Inspectors change a robot's battery on site, with gloves and no tools, through an opening in its 3 mm deck. Measured from the robot's middle, the opening runs through (-78.2, 14.8), (-21.3, 14.8), (-21.3, 47.3), (70.2, 47.3), (70.2, 90.2) and (-78.2, 90.2), with a rounded bay 18.4 x 16.4 centred on (74, 68.7). Below that centre is an M3 thread whose mouth lies 4.5 under the deck's underside. Two tongues glued under the cover's edge at x = -78 hook beneath the deck, so the cover goes in tilted and swings down onto a rim, which runs under the seam with its top level with the deck's underside, and dips to clear the tongues and the cover's rib. Foam pads on the battery push it up with 20 N, and a stiffening rib is glued along its rear edge. The fastener must not get lost. 300 a year.

The hatch is a flat plate, laser-cut from 3 mm ASA sheet so that it lies flush with the deck. It follows the opening with a gap of 0.2 on the tongue side and along front and rear. The edges that face away from the tongues are set back by a further 0.6. Without that play the hatch would have to be slid fully home before it could drop.

A rounded tab reaches out to the single thumb screw at (74, 68.7). Tongues on one side and a screw on the other hold the 20 N of the pads, with the glued rib to keep the long rear edge flat.

The screw's hole is tapped M3 right through the sheet. A screw with a thin waist is threaded through once; its waist then turns freely in the hole and its threaded end cannot fall out.

The part in FreeCAD (millimetres):

```python
"""Battery hatch."""

import FreeCAD as App
import Part
from FreeCAD import Vector

SHEET = 3
BATTERY_HATCH = [(-78, 15), (-21.5, 15), (-21.5, 47.5), (70, 47.5), (70, 90), (-78, 90)]
HATCH_TAB, BATTERY_THUMB = (18, 16), (74, 68.7)
HATCH_PLAY = 0.6  # more seam at the edges that face away from the tongues, so that a hatch drops in without being slid home

thumb = Vector(*BATTERY_THUMB, 0)

points = [Vector(x, y, 0) for x, y in BATTERY_HATCH]
plan = Part.Face(Part.makePolygon(points + points[:1])).extrude(Vector(0, 0, SHEET))

tab = Part.makeBox(*HATCH_TAB, SHEET, thumb - Vector(HATCH_TAB[0] / 2, HATCH_TAB[1] / 2, 0))
tab = tab.makeFillet(4, [e for e in tab.Edges if e.BoundBox.ZLength > SHEET / 2])
plan = plan.fuse(tab).removeSplitter()

plate = plan.common(plan.translated(Vector(-HATCH_PLAY, 0, 0)))
plate = plate.cut(Part.makeCylinder(3 / 2, SHEET, thumb))  # tapped M3

result = plate.removeSplitter()
Part.show(result)
```
